- This part is the stiff back of a robot's soft front bumper. It supports a contact edge that must switch wherever the bumper is touched.
- Datum: drive axle, x forward, y from the robot's middle, mm.
- Rear: four mounting faces of 10 mm diameter at x 142, y ±110 and ±170, each with an M6 screw coming from behind.
- Front: the bumper's face lies at x 190, straight to y ±190, then sweeps back on a 400 radius. Behind its 4 mm skin sits the contact edge, 18 high and 32 deep, which needs backing along the sweep too.
- The bumper is 30 high; the part must end inside y ±311.
- The edge's cable leaves rearward at y 0, in a bush of 6.4 diameter.
- Load: 350 N rearward at y 302.
- Outdoors, wet. 100 needed yearly.

Skin and contact edge take 36 of the 48 mm between bumper face and mounts, which leaves 12 mm for the bar. Its height is free, and 20 mm leaves 5 mm of foam above and below.

The load acts 132 mm outside the last screw: 350 × 132.5 = 46.4 N m. At that screw's M6 hole the section is 14 × 12 mm, with a modulus of 336 mm³, so the stress is 138 MPa. 6061-T6 carries that with a margin of nearly two.

The bar is flat stock, straight to y ±190 and then bent 19° at each end on a middle radius of 358, parallel to the bumper's face. The outer fibre stretches by only 6 / 358 = 1.7%, so it bends in the hard temper. The ends reach y ±308.

The M6 threads are cut straight into the 12 mm, since nuts would press into the contact edge. A 6.5 mm hole passes the cable's bush. It stays bare, since 6061 stands the damp.

The model, in FreeCAD:

```python
"""Bumper bar. The origin lies straight above the drive axle, at the bar's mid-height; z points up."""

import FreeCAD as App
import Part
from FreeCAD import Vector
from math import cos, radians, sin

SIDES = (-1, 1)  # right, left
NOSE_X = 137
BELT_OUT = 5
BUMPER_FRONT = 190
BUMPER_STRAIGHT = 190
BUMPER_SWEEP_R = 400
BAR_X, BAR_T, BAR_H, BAR_SWEEP, BAR_LEAD = NOSE_X + BELT_OUT, 12, 20, 19, 6.5  # aluminium bar in the bumper, bent to follow it
BAR_R = BUMPER_SWEEP_R - (BUMPER_FRONT - BAR_X - BAR_T / 2)
BUMPER_BOLTS = (-170, -110, 110, 170)
X = Vector(1, 0, 0)


def rods(spots, way, d, length):
    return [Part.makeCylinder(d / 2, length, Vector(*at), way) for at in spots]


def bar_point(s, angle, out=0):
    """A point of the bar's swept end, out from its middle line."""
    return Vector(BUMPER_FRONT - BUMPER_SWEEP_R + (BAR_R + out) * cos(radians(angle)), s * (BUMPER_STRAIGHT + (BAR_R + out) * sin(radians(angle))), 0)


edges = []
for s in SIDES:
    out = s * BAR_T / 2
    edges += [
        Part.LineSegment(bar_point(-s, 0, out), bar_point(s, 0, out)).toShape(),
        Part.Arc(bar_point(s, 0, out), bar_point(s, BAR_SWEEP / 2, out), bar_point(s, BAR_SWEEP, out)).toShape(),
        Part.LineSegment(bar_point(s, BAR_SWEEP, out), bar_point(s, BAR_SWEEP, -out)).toShape(),
        Part.Arc(bar_point(s, BAR_SWEEP, -out), bar_point(s, BAR_SWEEP / 2, -out), bar_point(s, 0, -out)).toShape(),
    ]
profile = Part.Face(Part.Wire(edges))
profile.translate(Vector(0, 0, -BAR_H / 2))
bar = profile.extrude(Vector(0, 0, BAR_H))
bar = bar.cut(rods([(BAR_X, y, 0) for y in BUMPER_BOLTS], X, 6, BAR_T))
bar = bar.cut(rods([(BAR_X, 0, 0)], X, BAR_LEAD, BAR_T))

result = bar
Part.show(result)
```
